This is the head of a robot's pedestal: it closes a tube of 900 mm outside and 880 mm inside diameter, and carries a flat steel plate on which the robot stands. From the tube's centre, eight M24 bolts come down through that plate at (±315, ±230) and (±230, ±315) mm, and reach 24 mm into the head. In an emergency stop the worst one pulls with 16 kN. The plate holds 8 mm locating pins at positions among (±135, ±338) mm, which must be removable from below. The robot needs a flat seat, although the head is joined to the tube by heat. We build 800 pedestals a year.

The bolts need threads, since nobody can hold nuts inside a closed pedestal. In a 30 mm plate of S235 they engage over 24 mm, one bolt diameter, and end 6 mm above the plate's lower face. The bolts stand in close pairs, 390 mm from the centre and 50 mm inside the tube's wall. A pair at 16 kN each bends some 220 mm of the plate's width with about 50 MPa, which S235 bears easily.

The disc is flame-cut to the tube's 900 mm, with a 560 mm opening, and tapped. Welding warps it, so it starts thicker and is faced flat afterwards, all in one setting, with the pedestal clamped by its foot, which stands out 100 mm beyond the tube. Four 7 mm holes lie under the pin positions. They are smaller than the pins, so a pin can't drop through but can be driven out with a punch.

The model, in CadQuery:

```python
"""Top flange."""

import cadquery as cq


def grid(w, h):
    """Spots at the corners of a rectangle."""
    return [(a * w / 2, b * h / 2) for a, b in ((1, 1), (-1, 1), (-1, -1), (1, -1))]


SHELL_D = 900
TOP_T = 30
TOP_BORE = 560
BASE_BOLTS = grid(630, 460) + grid(460, 630)
BASE_PINS = grid(270, 676)
KNOCK_OUT_D = 7  # under the locating pins, to drive them out


result = (
    cq.Workplane("XY")
    .circle(SHELL_D / 2)
    .circle(TOP_BORE / 2)
    .extrude(TOP_T)
    .faces(">Z")
    .workplane(origin=(0, 0, TOP_T))
    .pushPoints(BASE_BOLTS)
    .hole(24)
    .faces(">Z")
    .workplane(origin=(0, 0, TOP_T))
    .pushPoints(BASE_PINS)
    .hole(KNOCK_OUT_D)
)
```
